A pallet carrier of 2.5 t runs on two parallel rails that stand on the floor of a frozen test rack; we need 100 rails a year. Each fills the gap between the carrier's floor and the storage lane: inner face 670 mm and outer face 750 mm from the aisle's centre, top 160 mm above the floor, where the shuttle's wheels cross it. Carrier wheels 50 mm wide press on the top with up to 8 kN, centred 35 mm from the inner face, and guide rollers touch that face. Measured from mid-length, cross ties meet the inner face from 2,370 to 2,450 mm at both ends. M5 screws hold a conductor rail to one rail's inner face, 108 mm below the top, at -2,175, -1,425, -675 and 75 mm; its end cap has one at 180 mm, and its feed two at -2,280 mm, 76 and 140 mm down.

Width and height are both given, and a standard hollow section of 160 by 80 mm meets them with no welding along its length. It is sawn to 4,900 mm, so that it ends flush with the ties.

The wheel sets the wall. With 5 mm, the top spans 75 mm between the side walls. Taken as freely supported, with about 100 mm of rail sharing the load, it bends with 4,000 × 25 = 100 Nm, or some 240 MPa. S355 leaves about a third of its yield strength in hand.

The seven M5 threads for conductor rail, feed and cap are tapped straight into the inner wall. Both rails get them, though only one carries the conductor, so there is one part to make and no handed pair to mix up. Ten pairs of 7 mm holes, 440 mm apart, go in the outer face. The rail is painted after it has been welded to its ties.

The model, in CadQuery:

```python
"""Aisle rail.

The origin is the middle of the section at mid-length: the inner face is at y = -40, the top at z = 80.
The heights of screws and holes in the constants are measured from the top.
"""

import cadquery as cq

SIDES = (-1, 1)
THICK_PLATE = 20
RAIL_H = 160
RAIL_W = 80
RAIL_WALL = 5
RAIL_HOLE_D, RAIL_HOLES = 7, [(x, z) for x in range(-2010, 2000, 440) for z in (-50, -78)]
TRAVEL = 1000
BUFFER_L = 150
CONDUCTOR_X = -1050
CONDUCTOR_L = 2400
CONDUCTOR_Z = -108
CONDUCTOR_SCREWS = (-1125, -375, 375, 1125)
FEED_L = 60
FEED_X = -(CONDUCTOR_L + FEED_L) / 2
RAIL_SCREWS = [(CONDUCTOR_X + x, CONDUCTOR_Z) for x in CONDUCTOR_SCREWS] + [(CONDUCTOR_X + FEED_X, CONDUCTOR_Z + s * 32) for s in SIDES]
CAP_SCREW = (CONDUCTOR_X - FEED_X, CONDUCTOR_Z)
HALF_L = 1200
TIE_X = HALF_L + TRAVEL + BUFFER_L + THICK_PLATE


def hollow_section(length, w, h, wall):
    outer = cq.Workplane("XY").box(length, w, h).edges("|X").fillet(2 * wall)
    inner = cq.Workplane("XY").box(length, w - 2 * wall, h - 2 * wall).edges("|X").fillet(wall)
    return outer.cut(inner)


screw_holes = (
    cq.Workplane("XZ", origin=(0, -RAIL_W / 2, RAIL_H / 2))
    .pushPoints(RAIL_SCREWS + [CAP_SCREW])
    .circle(5 / 2)
    .extrude(-RAIL_WALL)
)
rail_holes = (
    cq.Workplane("XZ", origin=(0, RAIL_W / 2, RAIL_H / 2))
    .pushPoints(RAIL_HOLES)
    .circle(RAIL_HOLE_D / 2)
    .extrude(RAIL_WALL)
)

result = (
    hollow_section(2 * (TIE_X + RAIL_W), RAIL_W, RAIL_H, RAIL_WALL)
    .cut(screw_holes)
    .cut(rail_holes)
)
```
